At the front of a robot's track, a free wheel turns the belt round and takes its tension.

- Two sealed ball bearings, 15 × 32 × 9 mm, sit on a fixed axle with a collar 10 mm long and 19 mm across between their inner rings. Spacers clamp the inner rings from outside. Datum: the collar's middle.
- The axle's fork is 68 mm wide inside, and its back is 52 mm from the axis.
- Belt: 80 mm wide, to run at 97 mm diameter like the drive end. Lugs 18 mm wide and 6 mm high run along its middle and must keep it on the wheel.
- Load: 400 N in each strand, so 800 N on the wheel; 50 rpm.
- Water, grit, and sun to 70 °C. The bearings must not creep out when the wheel is hot.
- Carried by hand, so keep it light.
- Number needed: 600 a year.

The belt needs a broad tread, while the bearings sit close together in the middle. The section that follows is a rim on a central web, turned from 6061.

The tread is 97 mm across and 64 mm wide, which leaves 2 mm to the fork on each side. A groove 20 mm wide and 7 mm deep takes the lugs with 1 mm all round, and its walls guide the belt.

The web is 28 mm wide: two 9 mm bearing seats and a 10 mm shoulder between them, bored 25 mm. The seats are 0.02 mm tight. Aluminium grows more than steel, so the fit loosens in the sun. The outer rings still can't leave, because the shoulder stops them inward and the clamped inner rings hold the bearings outward.

Beyond the web the rim is 3 mm thick. Six 20 mm holes lighten the web; they leave 2.5 mm to the seats and 3 mm to the groove. Each bearing carries 400 N at a slow turn, which is little for its size.

The part in FreeCAD (millimetres):

```python
"""Idler."""

import math
import FreeCAD as App
import Part
from FreeCAD import Vector

LR = (1, -1)
EDGE = 0.5  # lead-in chamfer
B6002 = (15, 32, 9)
SEAT_GRIP = 0.02  # a seat in aluminium is so much smaller than its outer ring (N7); the sun loosens that, so the shoulder stops each ring inward, and the clamped inner rings hold the bearings outward
DRUM_D = 97
WHEEL_W = 64
GROOVE_W = 20
GROOVE_DEPTH = 7
IDLER_WEB = 28
IDLER_SEATS = IDLER_WEB - 2 * B6002[2]
Z = Vector(0, 0, 1)


def polar(r, angle):
    return r * math.cos(math.radians(angle)), r * math.sin(math.radians(angle))


def bolt_circle(pcd, count):
    return [polar(pcd / 2, k * 360 / count) for k in range(count)]


def half_section(outside, inside, start):
    """The half section of a round piece about z, from rows of (diameter, up to z)."""
    def stairs(rows):
        heights = [start, *(z for _, z in rows)]
        return [Vector(d / 2, 0, z) for k, (d, _) in enumerate(rows) for z in heights[k:k + 2]]
    points = stairs(outside) + stairs(inside)[::-1]
    return Part.Face(Part.makePolygon(points + points[:1]))


def rims(piece, *wanted):
    """The circular edges about z at these (diameter, z)."""
    return [e for e in piece.Edges if isinstance(e.Curve, Part.Circle)
            and any(abs(2 * e.Curve.Radius - d) < 1e-3 and (e.Curve.Center - Z * z).Length < 1e-3 for d, z in wanted)]


IDLER_BORE, IDLER_RECESS, IDLER_HOLES, IDLER_HOLE_D = 25, DRUM_D - 6, bolt_circle(57, 6), 20

seat, end, web = B6002[1] - SEAT_GRIP, WHEEL_W / 2, IDLER_WEB / 2
section = half_section([(DRUM_D, -GROOVE_W / 2), (DRUM_D - 2 * GROOVE_DEPTH, GROOVE_W / 2), (DRUM_D, end)],
                       [(IDLER_RECESS, -web), (seat, -IDLER_SEATS / 2), (IDLER_BORE, IDLER_SEATS / 2), (seat, web), (IDLER_RECESS, end)], -end)
idler = section.revolve(Vector(0, 0, 0), Z, 360)
idler = idler.makeChamfer(1, rims(idler, *((DRUM_D, s * end) for s in LR)))
idler = idler.makeChamfer(EDGE, rims(idler, *((seat, s * web) for s in LR)))
idler = idler.cut([Part.makeCylinder(IDLER_HOLE_D / 2, WHEEL_W, Vector(x, y, -end)) for x, y in IDLER_HOLES])

result = idler
Part.show(result)
```
